Two leg frames under a desk splay outward toward the user, and something low down must hold their rear posts at the right spacing. Please design that cross member. It is welded at each end to a 3 mm steel plate, 50 mm wide, which later bolts to a post.

From the desk's centreline, the plates' joint faces cross the member's axis at ±466.5 mm. Each face is vertical and stands at 30° to that axis, the two mirrored, so that the member is longest on the side away from the user. The axis is 12.5 mm above the plates' lower ends, and the plates' lower ends are 7 mm off the room's floor. When someone pushes the desk sideways with 200 N, the member may take all of it along its length. It gets powder coated with the plates. 4,000 a year.

Stiffness for little weight, and a good weld at a sharp angle, point to square tube: 25 x 25 x 1.5 mm in mild steel. Cut at 30° to its length, a 25 mm tube shows a face 50 mm long, exactly the width of the plate. A larger tube would overhang it.

The pushing load is small for this section. 200 N over about 140 mm² is 1.4 MPa. The tube measures 933 mm along its axis and about 976 mm on its long side. Its underside is level with the plates' lower ends, so it stays 7 mm clear of the floor.

Both ends are closed by welding, so a 4 mm hole in the underside lets hot gas out. Making it takes two saw cuts and one drilled hole.

The model, in CadQuery:

```python
"""Stretcher. Square tube along y, cut to lie against the plates that bolt to the rear posts.

The origin is on the tube's axis at the desk's centreline, 12.5 above the plates' lower ends; x points to the user, z up.
"""

from math import radians, sin, tan
import cadquery as cq

PLATE_T = 3
LEG_T = 25
LEG_R = 2
LEG_WALL = 1.5
LOOP_AT = (36, 468)
LOOP_ANGLE = 30
STRETCHER_L = 2 * (LOOP_AT[1] - PLATE_T * sin(radians(LOOP_ANGLE)))
VENT_D = 4

bore = (
    cq.Workplane("XY")
    .box(LEG_T - 2 * LEG_WALL, 2 * STRETCHER_L, LEG_T - 2 * LEG_WALL)
    .edges("|Y")
    .fillet(LEG_R - LEG_WALL)
)

# Plan outline with the sloping ends, wider than the tube
run = LEG_T / tan(radians(LOOP_ANGLE))
outline = (
    cq.Workplane("XY")
    .polyline([
        (-LEG_T, -STRETCHER_L / 2 - run),
        (LEG_T, -STRETCHER_L / 2 + run),
        (LEG_T, STRETCHER_L / 2 - run),
        (-LEG_T, STRETCHER_L / 2 + run),
    ])
    .close()
    .extrude(LEG_T, both=True)
)

vent = (
    cq.Workplane("XY", origin=(0, 0, -LEG_T / 2))
    .circle(VENT_D / 2)
    .extrude(2 * LEG_WALL)
)

tube = (
    cq.Workplane("XY")
    .box(LEG_T, 2 * STRETCHER_L, LEG_T)
    .edges("|Y")
    .fillet(LEG_R)
    .cut(bore)
    .intersect(outline)
    .cut(vent)
)

result = tube
```
